This part carries one track of a window cleaning robot and its gears, in damp and grit; 100,000 are needed a year. With x from midway between the pulleys, y from the glass and z inboard from the belt bay's inner face, it holds a 4 mm axle at (27.5, 23), an idler's M3 screw at (-27.5, 23) with 1 mm travel either way, an 8 mm bush at (17.8, 30.05), and a worm at y 43.65, z 16.5 in two 7 x 3 mm bearings whose near faces lie 6.5 mm either side of the bush's axis, where a cover meets it. The belt runs 23 mm round both pulleys out to a side plate at z -20, the chassis takes upright screws at y 17.5, (x ±42, z 7), a 9.6 x 1.2 mm strap crosses at x 0, y 22.8 in one of the robot's two carriers, a 27.7 mm motor on a bracket lies on the worm's axis behind x -11, and loads peak at 43 N from the belt and 26 N along the worm.

Two gear meshes depend on this part: 12 mm from axle to bush, and 13.6 mm from bush to worm. I put all these seats in one moulding, so the tool sets both distances and nobody adjusts them. PA6-GF30 is stiff enough for the 43 N pull in a 2 mm wall.

On the belt's side, a hood, 1.8 mm thick at its root and 1.3 mm at its rim, leaves 3 mm round the belt and keeps grit in the bay; a foam pad does so at the strap's window. On the other side stands half a gear case with walls of 1.5 to 1.9 mm, split at the worm's axis so that the bearings simply drop in.

The axle is pressed 6.2 mm deep into a blind boss. The idler's screw has a slot, and two ribs stop its nut from turning. A 10.4 x 3.4 mm window passes the strap, which goes in 1.4 mm high to clear a peg on the chassis and then fills only a third of it; in the carrier without a strap the bare window would be wholly open, and grit and spray would get through to the motor's side. So a pad of soft closed-cell foam, 13 x 9 mm and 0.8 mm thick, is stuck over the window's inboard side and butted against the gear case; it is a separate part, which the program below doesn't draw. It stays whole in the carrier without a strap. In the other it has a 9.6 mm slit at y 24, level with the strap's top, so that its upper lip covers the 1.7 mm left open above the strap; a little spray can still pass at the slit's ends. The pad can't be thicker, as the chassis' post for the strap's screw stands only 1 mm from this wall. Two posts and a slot take the motor's bracket, and a low rib cradles the can. The hood draws one way and the case the other, with 0.75 degrees on their outer walls; only the two upright screw holes need a slide.

CAD program (CadQuery, mm):

```python
"""Track carrier."""

import math
import cadquery as cq

WALL = 2
DRAFT = 0.6  # ribs, bosses and bores
BIG = dict(d=2.9, length=9.5, head=5.5, high=2.4, pilot=2.3, clear=3.3, boss=6)
SMALL = dict(d=2.2, length=8, head=4.2, high=1.8, pilot=1.75, clear=2.6, boss=4.6)
TRACK_Y, BELT_W, BELT_R = 96, 16, 23
BELT_PITCH, PULLEY_TEETH, BELT_TEETH = 5, 26, 48  # T5
PULLEY_X = (BELT_TEETH - PULLEY_TEETH) * BELT_PITCH / 4
FLANGE_T = 1.2
BELT_PLAY = 0.4
PULLEY_W = BELT_W + BELT_PLAY + 2 * FLANGE_T
HUB_PROUD, END_PLAY = 0.45, 0.3  # the hubs take the side thrust, so that the flanges touch nothing
BAY_W = PULLEY_W + 2 * HUB_PROUD + END_PLAY
CARRIER_Y = TRACK_Y - BAY_W / 2
UNIT_Z, HOOD_R, HOOD_T, HOOD_DRAFT = 17.5, 26, 1.8, 0.75
UNIT_SCREW_X = 42
INNER_SCREW_Y = 79
AXLE_D = 4
AXLE_DEPTH = 6.2
TENSION_TRAVEL = 1
NUT_FLATS = 5.5
RING_MODULE = 0.6
RING_TEETH = 55
PINION_TEETH = 15
PINION_ANGLE = 144
WORM_MODULE = 0.6
WHEEL_TEETH = 32
WORM_D = 8
WORM_PLANE = 16.5
WORM_SHOULDER = 6.5
WORM_TAIL = 16.1
BEARING_BORE, BEARING_D, BEARING_W, BEARING_LIP_D = 3, 7, 3, 5.8  # 683; the lip touches its outer ring only
RING_OFFSET = RING_MODULE * (RING_TEETH - PINION_TEETH) / 2
SHAFT_AT = (PULLEY_X + RING_OFFSET * math.cos(math.radians(PINION_ANGLE)), BELT_R + RING_OFFSET * math.sin(math.radians(PINION_ANGLE)))
WORM_Z = SHAFT_AT[1] + (WORM_MODULE * WHEEL_TEETH + WORM_D) / 2
CASE_HALF = 12.2
CASE_TOP = 50.8
CASE_WALL = 1.6
CASE_SCREWS, BRACKET_SCREWS = [(13, 53.4), (32.6, 33)], [(-17.5, 24.5), (-35.5, 24.5)]
BRACKET_T = 1.5
BRACKET_X = -11
BRACKET_Z = 10
TONGUE_W = 6
MOTOR_D = 27.7
MOTOR_L = 37.8
BUSH_SEAT = 6
ROPE_STRAP_Z = 22.8
ROPE_STRAP_W = 9.6
ROPE_STRAP_T = 1.2


def slope(degrees):
    return math.tan(math.radians(degrees))


def polar(r, degrees):
    return r * math.cos(math.radians(degrees)), r * math.sin(math.radians(degrees))


def pegs(spots, d, root, tip, draft=DRAFT):
    """Round bosses, or the core pins of holes: d across at the tip, wider toward the root."""
    way = cq.Vector(0, 0, 1 if tip > root else -1)
    high = abs(tip - root)
    wide = d / 2 + high * slope(draft)
    places = [cq.Vector(x, y, root) for x, y in spots]
    return [cq.Solid.makeCone(wide, d / 2, high, p, way) if draft else cq.Solid.makeCylinder(d / 2, high, p, way) for p in places]


def holes(spots, d, z0, z1):
    return pegs(spots, d, z0, z1, 0)


def rib(a, b, thick, root, tip, draft=DRAFT):
    """A drafted wall from a to b, as thick as given at its tip."""
    more = 2 * abs(tip - root) * slope(draft)
    (ax, ay), (bx, by) = a, b
    length = math.hypot(bx - ax, by - ay)
    plane = cq.Plane(origin=((ax + bx) / 2, (ay + by) / 2, root), xDir=(bx - ax, by - ay, 0), normal=(0, 0, 1))
    return (
        cq.Workplane(plane)
        .rect(length + more, thick + more)
        .workplane(offset=tip - root)
        .rect(length, thick)
        .loft(ruled=True)
        .val()
    )


def along_x(x0, x1, y, z, d):
    return cq.Solid.makeCylinder(d / 2, abs(x1 - x0), cq.Vector(min(x0, x1), y, z), cq.Vector(1, 0, 0))


def block(x0, x1, y0, y1, z0, z1):
    return cq.Solid.makeBox(x1 - x0, y1 - y0, z1 - z0, cq.Vector(x0, y0, z0))


def drafted(outline, rows):
    """A body through outline(inset) at each (z, inset) of rows."""
    return cq.Solid.makeLoft([outline(inset).moved(cq.Location(cq.Vector(0, 0, z))) for z, inset in rows], True)


def oblong(at, width, height, radius):
    """The outline function of a rounded rectangle."""
    def outline(inset):
        wire = cq.Workplane("XY").center(*at).rect(width - 2 * inset, height - 2 * inset).val()
        return wire.fillet2D(radius - inset, wire.Vertices())
    return outline


def lean(z0, z1, inset=0, draft=DRAFT):
    """Rows for a body that narrows by its draft from z0 to z1."""
    return [(z0, inset), (z1, inset + abs(z1 - z0) * slope(draft))]


def hood_outline(inset, r=HOOD_R + HOOD_T):
    x, r, low = PULLEY_X, r - inset, UNIT_Z + max(inset, 0)
    dx, dy = polar(r, 45)
    return (
        cq.Workplane("XY")
        .moveTo(-x - r, low)
        .lineTo(x + r, low)
        .lineTo(x + r, BELT_R)
        .threePointArc((x + dx, BELT_R + dy), (x, BELT_R + r))
        .lineTo(-x, BELT_R + r)
        .threePointArc((-x - dx, BELT_R + dy), (-x - r, BELT_R))
        .close()
        .val()
    )


def hood_screws():
    x, y = polar(HOOD_R + 3.6, 45)
    return [(s * (PULLEY_X + x), BELT_R + y) for s in (-1, 1)]


def axles():
    return [(PULLEY_X, BELT_R), (-PULLEY_X, BELT_R)]


def case_outline(inset):
    low = UNIT_Z + 0.2
    return oblong((SHAFT_AT[0], (low + CASE_TOP) / 2), 2 * CASE_HALF, CASE_TOP - low, 3.5)(inset)


def case_room(floor):
    """The inside of either half of the gear case, between the blocks that carry the worm's bearings."""
    blocks = [oblong((SHAFT_AT[0] + s * (WORM_SHOULDER + 4.8), WORM_Z + 2), 10, 14, 1) for s in (-1, 1)]
    return drafted(case_outline, lean(WORM_PLANE, floor, CASE_WALL)).cut(*[drafted(outline, lean(WORM_PLANE, floor, 0, -DRAFT)) for outline in blocks])


def block_pockets(face):
    """They core out the bearing blocks from the face of either half."""
    floor = WORM_PLANE + math.copysign(BEARING_D / 2 + CASE_WALL, face - WORM_PLANE)
    return [drafted(oblong((SHAFT_AT[0] + s * (CASE_HALF - 3), WORM_Z + 0.8), 2.5, 8.2, 1), lean(face, floor)) for s in (-1, 1)]


def bearing_seats():
    """Each bearing lies between a shoulder of the worm and a lip of the case, with 0.2 of end play in all."""
    x, lip = SHAFT_AT[0], WORM_SHOULDER + BEARING_W + 0.1
    steps = ((lip, BEARING_D + 0.02), (lip + 0.7, BEARING_LIP_D))
    return [along_x(x - reach, x + reach, WORM_Z, WORM_PLANE, d) for reach, d in steps] + [along_x(x - WORM_TAIL, x, WORM_Z, WORM_PLANE, BEARING_BORE + 0.5)]


def plate_openings(z0, z1):
    """Through carrier and side plate: the slot for the idler's screw, and the window for the rope's strap."""
    slot = (
        cq.Workplane("XY", origin=(0, 0, z0))
        .center(*axles()[1])
        .slot2D(2 * TENSION_TRAVEL + 3.2, 3.2)
        .extrude(z1 - z0)
    )
    window = (
        cq.Workplane("XY", origin=(0, 0, z0))
        .center(0, ROPE_STRAP_Z + ROPE_STRAP_T)
        .rect(ROPE_STRAP_W + 0.8, 2 * ROPE_STRAP_T + 1)  # a foam pad, 13 x 9 x 0.8, is stuck over it on the carrier's inboard side
        .extrude(z1 - z0)
        .edges("|Z")
        .fillet(0.5)
    )
    return [slot.val(), window.val()]


def standing_boss(x, root, z):
    """A boss for an upright screw at x and z, which draws along z from the wall at root."""
    r, way = BIG["boss"] / 2, math.copysign(1, z - root)
    side = (
        cq.Workplane("YZ", origin=(x, 0, 0))
        .polyline([(UNIT_Z, root), (UNIT_Z + 9.6, root), (UNIT_Z + 9.2, z + way * 4), (UNIT_Z, z + way * 4)])
        .close()
        .extrude(5, both=True)
    )
    return (
        cq.Workplane("XZ", origin=(0, UNIT_Z, 0))
        .moveTo(x - r, z)
        .lineTo(x - r - 0.15, root)
        .lineTo(x + r + 0.15, root)
        .lineTo(x + r, z)
        .threePointArc((x, z + way * r), (x - r, z))
        .close()
        .extrude(-10)
        .intersect(side)
        .val()
    )


def standing_pilots(z):
    return [cq.Solid.makeCylinder(BIG["pilot"] / 2, 8.2, cq.Vector(x, UNIT_Z, z), cq.Vector(0, 1, 0)) for x in (-UNIT_SCREW_X, UNIT_SCREW_X)]


def group(solids):
    return cq.Workplane("XY").newObject(solids)


foot_z, drive = CARRIER_Y - INNER_SCREW_Y, axles()[:1]

carrier = (
    cq.Workplane(obj=drafted(hood_outline, lean(0, -BAY_W, 0, HOOD_DRAFT)))
    .union(group(pegs(hood_screws(), BIG["boss"], 0, -BAY_W, HOOD_DRAFT)))
    .cut(drafted(lambda inset: hood_outline(inset, HOOD_R), [(-BAY_W, -BAY_W * slope(HOOD_DRAFT)), (0, 0)]))
)

plate = (
    cq.Workplane(obj=cq.Solid.extrudeLinear(hood_outline(0), [], cq.Vector(0, 0, WALL)))
    .union(cq.Workplane("XY").pushPoints(hood_screws()).circle(BIG["boss"] / 2 + BAY_W * slope(HOOD_DRAFT)).extrude(WALL))
    .union(cq.Workplane("XY").center(*CASE_SCREWS[0]).circle(3.4).extrude(WALL))
)
carrier = carrier.union(plate)

carrier = carrier.union(group([drafted(case_outline, lean(WALL, WORM_PLANE, -0.1, HOOD_DRAFT))]))  # the lower half of the gear case
carrier = carrier.cut(group([case_room(WALL)]))

# cradle for the motor's can
cradle = rib((BRACKET_X - 21, WORM_Z - 6), (BRACKET_X - 21, WORM_Z + 6), 1.5, WALL, 3.5)
cradle = cradle.cut(along_x(BRACKET_X - MOTOR_L, BRACKET_X, WORM_Z, WORM_PLANE, MOTOR_D + 0.2))
carrier = carrier.union(group([cradle]))

bosses = pegs([SHAFT_AT], 11.4, WALL, BUSH_SEAT) + pegs(drive, 7.2, WALL, AXLE_DEPTH + 1.4)
bosses += pegs(CASE_SCREWS, SMALL["boss"] + 1.2, WALL, WORM_PLANE) + pegs(CASE_SCREWS, SMALL["boss"] - 0.5, WORM_PLANE, WORM_PLANE + 0.9, 3)
bosses += [rib((PULLEY_X - 0.7, BELT_R - 4.2), (PULLEY_X - 0.7, BELT_R - 2), 3.4, WALL, AXLE_DEPTH + 1)]
bosses += [rib((-PULLEY_X - 4, BELT_R + s * (NUT_FLATS / 2 + 0.75)), (4 - PULLEY_X, BELT_R + s * (NUT_FLATS / 2 + 0.75)), 1.2, WALL, WALL + 3) for s in (-1, 1)]  # these keep the idler's nut from turning
bosses += pegs(BRACKET_SCREWS, SMALL["boss"], WALL, BRACKET_Z)
bosses += [standing_boss(x, WALL - 0.5, foot_z) for x in (-UNIT_SCREW_X, UNIT_SCREW_X)]
carrier = carrier.union(group(bosses))

cuts = holes([SHAFT_AT], 7.92, 0, BUSH_SEAT) + holes(drive, AXLE_D - 0.04, 0, AXLE_DEPTH) + standing_pilots(foot_z) + bearing_seats() + block_pockets(0) + plate_openings(0, WALL)
cuts += holes(BRACKET_SCREWS, SMALL["pilot"], WALL + 0.5, BRACKET_Z) + pegs(hood_screws(), BIG["pilot"] - 0.12, -BAY_W, -BAY_W + 8.6, 0.8)
cuts += holes(CASE_SCREWS, SMALL["pilot"], WORM_PLANE - 7, WORM_PLANE + 1) + pegs(CASE_SCREWS, 2.4, 0, WORM_PLANE - 8.6, 1)
cuts += [block(BRACKET_X - 0.15, BRACKET_X + BRACKET_T + 0.15, WORM_Z - TONGUE_W / 2 - 0.05, WORM_Z + TONGUE_W / 2 + 0.05, 0, WALL)]
cuts += pegs(hood_screws(), 3, WALL, -BAY_W + 10.2, 1)
cuts += pegs([SHAFT_AT], 7.92, BUSH_SEAT, BUSH_SEAT - 0.4, 45) + pegs(drive, AXLE_D - 0.04, 0, 0.3, 45)
carrier = carrier.cut(group(cuts))

result = carrier
```
